The integrator hangs a small instrument under the upper frame of our floating water sampler, and this piece holds it there. Take the axis of the frame's horizontal pipe as datum. That pipe is 18.0 mm outside, and the piece can slide on from its end before the frame is closed. The instrument comes on an 18.0 mm stub that points straight down, with a hole for a 3 mm cross pin 14 mm from the stub's upper end. The stub needs at least 25 mm of support. Lifting snatches give 2 N downward, and swinging gives 1 N sideways at 150 mm below the datum. The instrument must not turn round the pipe, yet the fitter has to be able to set its position along it. Expect spray, sun and an occasional dunking. We need 10 a year.

Ten a year don't pay for a mould, and the shape is two crossed sockets, so I print it in resin. A slit sleeve, 25 mm outside and 26 mm long, grips the frame pipe. Its 18.1 mm bore has 0.1 mm of play, which is gone once the slit closes by π × 0.1 = 0.3 mm of its 1 mm. Two M3 screws through the lugs do that. The sideways load makes 0.15 N m, which needs only 17 N of friction at the pipe's surface.

The stub's socket is 24 mm outside and 28 mm deep. It stops 14 mm from the pipe's axis, which leaves 5 mm of solid resin between the two bores. The pin hole is 3.4 mm, 14 mm from the socket's floor, so it meets the stub's hole when the stub is home. An 8 mm boss thickens the wall round it. Both bores have a 0.5 mm lead-in, and 2 mm fillets ease the lug roots, where tightening bends them.

The model, in build123d:

```python
"""Socket clamp. A pipe socket under the upper frame, with a cross hole for a 3 mm pin.
The frame pipe's axis is z, from one end of the sleeve, and -x points down."""

from math import hypot
from build123d import *

PIPE_D = 18
FITTING_D = 24
GLUE_GAP = 0.1
SOCKET_D = PIPE_D + GLUE_GAP
LEAD_IN = 0.5
CLAMP_D, LUG_T, LUG_REACH, LUG_SCREW, LUG_END, LUG_FILLET = 25, 10, 21.5, 17, 6, 2
CLAMP_SLIT = 1  # the sleeve grips when the lugs have closed by half of this, and they meet before they can crack
M3_CLEAR = 3.4
TEE_FLOOR = 12
SOCKET_CLAMP_L, SOCKET_CLAMP_DROP = 26, 42
UP = (Align.CENTER, Align.CENTER, Align.MIN)
X = Vector(1, 0, 0)


def facing(origin, direction, x_dir=None):
    return Location(Plane(origin, x_dir=x_dir, z_dir=direction))


def section(*corners, plane=Plane.XZ):
    """A polygon; on Plane.XZ its corners are (radius, height) for a revolve."""
    with BuildSketch(plane) as sketch:
        with BuildLine():
            Polyline(*corners, close=True)
        make_face()
    return sketch.sketch


def lug_screws(length):
    return [LUG_END, length - LUG_END]


def lug_roots(part, centre):
    """The upright edges where a pair of lugs meets the sleeve round this centre."""
    return [edge for edge in part.edges().filter_by(Axis.Z) if abs(hypot(edge.center().X - centre[0], edge.center().Y - centre[1]) - CLAMP_D / 2) < 0.01
            and abs(min(abs(edge.center().X - centre[0]), abs(edge.center().Y - centre[1])) - LUG_T / 2) < 0.01]


def make_slit_clamp(length, *arms):
    """A sleeve along z with its lugs toward -y, and whatever it carries."""
    with BuildPart() as clamp:
        Cylinder(CLAMP_D / 2, length, align=UP)
        with BuildSketch(Plane.YZ):
            with Locations((-LUG_REACH / 2, length / 2)):
                RectangleRounded(LUG_REACH, length, 3)
        extrude(amount=LUG_T / 2, both=True)
        fillet(lug_roots(clamp, (0, 0)), LUG_FILLET)
        add(arms)
        Cylinder(SOCKET_D / 2, length, align=UP, mode=Mode.SUBTRACT)
        for z, into in ((0, 1), (length, -1)):
            revolve(section((0, z), (SOCKET_D / 2 + LEAD_IN, z), (0, z + into * (SOCKET_D / 2 + LEAD_IN))), Axis.Z, mode=Mode.SUBTRACT)
        with Locations((0, -LUG_REACH, 0)):
            Box(CLAMP_SLIT, 2 * LUG_REACH, length, align=UP, mode=Mode.SUBTRACT)
        with Locations(*[facing((0, -LUG_SCREW, z), X) for z in lug_screws(length)]):
            Cylinder(M3_CLEAR / 2, LUG_T, mode=Mode.SUBTRACT)
    return clamp.part


def make_pipe_boss(height, reach):
    """A socket for a pipe that stands off a clamp toward -x."""
    with BuildPart() as boss:
        with Locations(facing((0, 0, height), -X)):
            Cylinder(FITTING_D / 2, reach, align=UP)
    return boss.part


def socket_room(floor, mouth):
    return section((0, floor), (SOCKET_D / 2, floor), (SOCKET_D / 2, mouth - LEAD_IN), (SOCKET_D / 2 + LEAD_IN, mouth), (0, mouth))


middle, pin_at, boss_d = SOCKET_CLAMP_L / 2, SOCKET_CLAMP_DROP - 14, 8
with BuildPart() as clamp:
    add(make_slit_clamp(SOCKET_CLAMP_L, make_pipe_boss(middle, SOCKET_CLAMP_DROP)))
    with Locations((-pin_at, 0, middle)):
        Cylinder(boss_d / 2, SOCKET_CLAMP_L + 2)
        Cylinder(M3_CLEAR / 2, SOCKET_CLAMP_L + 2, mode=Mode.SUBTRACT)
    revolve(facing((0, 0, middle), -X) * socket_room(TEE_FLOOR + 2, SOCKET_CLAMP_DROP), Axis((0, 0, middle), X), mode=Mode.SUBTRACT)

result = clamp.part
```
